The sounding piece of a music box: 18 notes from 587 to 2,349 Hz in D major, with 880, 1,175 and 1,480 Hz doubled, each within 25 cents. The notes lie on tracks 1 mm apart, lowest at +y.

Origin: middle of the line of tips, x toward the drum. The drum is 13 mm across with pins 0.6 mm high; its axis runs along y, 5.93 mm ahead of the tips and 3.43 mm below their undersides. The tips must be set 0.35 mm off its surface at assembly, without leaving their tracks. Each pluck lifts a tip by about 0.48 mm, up to three at once.

Behind, the piece is clamped on a flat metal seat, 19.4 x 6.4 mm, centred at (-18, -0.9), 0.5 mm below the tips' undersides, with its long side turned 29 degrees anticlockwise from y. Two M3 pan-head screws, heads 5.6 mm across, stand at (-20.4, 3.5) and (-15.6, -5.2). Production is 100,000 a year, for dry rooms.

A tooth's pitch follows thickness over length squared. I let the lengths fall from 19 to 9.65 mm along a slanted root line, parallel to the seat, so that thickness stays between 0.257 and 0.309 mm over two octaves.

The material is O1 tool steel, hardened to spring back after every pluck. It is blanked at 1 mm, which leaves a stiff heel, and thinned from below with a 1 mm radius at the roots to ease the stress. Saw slits of 0.4 mm leave teeth 0.6 mm wide, and the tops are ground after hardening.

An error of 0.01 mm in thickness shifts a note by about 63 cents, so grinding can't hold 25. A weight under each tip, 0.15 to 0.22 mm high, is trimmed while the tooth is sounded.

The screw slots are 3.2 mm wide and 3.8 mm long. They let the comb slide up to the drum but not sideways. Two 2.5 mm holes hold the blank for milling.

The model, in FreeCAD:

```python
"""Comb. Its heel's underside is at z = 0, and the undersides of the tips are at z = 0.5."""

import FreeCAD as App
import Part
from FreeCAD import Vector
from math import atan, degrees

COMB_T = 1
TOOTH_BLANK = 0.5
TRACK = 1
SLIT = 0.4  # as wide as the thinnest saw
BASS_L, TOOTH_STEP, TOOTH_R = 19, 0.55, 1
TIP_L, WEIGHT_L, WEIGHT_H, WEIGHT_STEP = 0.8, 1, 0.15, 0.004  # tuning weights under the tips, as trimmed to pitch
HEEL_L, HEEL_BASS, HEEL_TREBLE, HEEL_R = 26, 1.5, 4, 1
SCREW_PITCH, SCREW_BACK = 10, 3.6
COMB_SLOT, COMB_TRAVEL = 3.2, 0.6  # slots keep the teeth on their tracks while the comb slides up to the drum
TOOLING_D, TOOLING_HOLES = 2.5, [(-23, -2), (-16, -10)]  # they hold the blank while it is milled
REED = 825000  # a steel tooth sounds at REED x thickness / length squared, in Hz and mm; its weight offsets its root radius
NOTES = [587, 659, 740, 784, 880, 880, 988, 1109, 1175, 1175, 1319, 1480, 1480, 1568, 1760, 1976, 2217, 2349]
SEAT_SHIFT = 1


def track_y(tooth):
    """Where a tooth lies from the middle of the comb; the bass is at +y."""
    return ((len(NOTES) - 1) / 2 - tooth) * TRACK


def root_x(y):
    """The slanted line on which the teeth spring from the heel."""
    return -BASS_L + TOOTH_STEP * (track_y(0) - y) / TRACK


def tooth_t(tooth):
    """The thickness that brings a tooth near its note; trimming its weight does the rest."""
    return round(NOTES[tooth] * root_x(track_y(tooth)) ** 2 / REED, 3)


def weight_z(tooth):
    return round(RELIEF - WEIGHT_H - WEIGHT_STEP * tooth, 2)


def tip_box(length, width, height, y=0, z=0):
    """A box that reaches back from the line of the tips."""
    return Part.makeBox(length, width, height, Vector(-length, y - width / 2, z))


def prism(outline, height, z=0):
    points = [Vector(x, y, z) for x, y in outline]
    return Part.Face(Part.makePolygon(points + points[:1])).extrude(Vector(0, 0, height))


def screw_slot(centre):
    x, r = COMB_TRAVEL / 2, COMB_SLOT / 2
    wire = Part.Wire([
        Part.LineSegment(Vector(-x, -r, 0), Vector(x, -r, 0)).toShape(),
        Part.Arc(Vector(x, -r, 0), Vector(x + r, 0, 0), Vector(x, r, 0)).toShape(),
        Part.LineSegment(Vector(x, r, 0), Vector(-x, r, 0)).toShape(),
        Part.Arc(Vector(-x, r, 0), Vector(-x - r, 0, 0), Vector(-x, -r, 0)).toShape(),
    ])
    return Part.Face(wire).extrude(Vector(0, 0, COMB_T)).translated(centre)


RELIEF = COMB_T - TOOTH_BLANK
FIELD = len(NOTES) * TRACK - SLIT
ROOT_ANGLE = degrees(atan(TOOTH_STEP / TRACK))
BASS_X, TREBLE_X = root_x(track_y(-0.5)), root_x(-track_y(-0.5))
COMB_OUTLINE = [(0, -FIELD / 2), (0, FIELD / 2), (BASS_X, FIELD / 2), (BASS_X, FIELD / 2 + HEEL_BASS),
                (-HEEL_L, FIELD / 2 + HEEL_BASS), (-HEEL_L, -FIELD / 2 - HEEL_TREBLE),
                (TREBLE_X, -FIELD / 2 - HEEL_TREBLE), (TREBLE_X, -FIELD / 2)]
SEAT = App.Placement(Vector(root_x(0), 0, 0), App.Rotation(Vector(0, 0, 1), ROOT_ANGLE))
COMB_HOLES = [SEAT.multVec(Vector(-SCREW_BACK, SEAT_SHIFT + side * SCREW_PITCH / 2, 0)) for side in (1, -1)]

edge, pocket = FIELD / 2 + HEEL_BASS, -TIP_L - WEIGHT_L
comb = prism(COMB_OUTLINE, COMB_T)
corners = [e for e in comb.Edges
           if e.BoundBox.ZLength > COMB_T / 2 and abs(e.CenterOfMass.y) > FIELD / 2 + SLIT]
comb = comb.makeFillet(HEEL_R, corners)
for centre in COMB_HOLES:
    comb = comb.cut(screw_slot(centre))
for x, y in TOOLING_HOLES:
    comb = comb.cut(Part.makeCylinder(TOOLING_D / 2, COMB_T, Vector(x, y, 0)))

# Thinned from below with round corners, but for a ridge behind the tips that becomes the weights
relief = prism([(root_x(edge), edge), (root_x(-edge), -edge), (pocket, -edge), (pocket, edge)],
               2 * TOOTH_R, RELIEF - 2 * TOOTH_R)
corners = [e for e in relief.Edges
           if e.CenterOfMass.z > RELIEF - 0.01 and abs(e.CenterOfMass.y) < 0.01]
relief = relief.makeFillet(TOOTH_R, corners)
comb = comb.cut(relief).cut(tip_box(TIP_L, FIELD, RELIEF))

for y in (track_y(tooth + 0.5) for tooth in range(len(NOTES) - 1)):
    comb = comb.cut(tip_box(-root_x(y), SLIT, COMB_T, y))

# Each tooth is ground to thickness from above, and its weight is trimmed from below
for tooth in range(len(NOTES)):
    y = track_y(tooth)
    comb = comb.cut(tip_box(-root_x(y), TRACK, COMB_T, y, RELIEF + tooth_t(tooth)))
    comb = comb.cut(tip_box(TOOTH_R - pocket, TRACK, weight_z(tooth), y))

result = comb.removeSplitter()
Part.show(result)
```
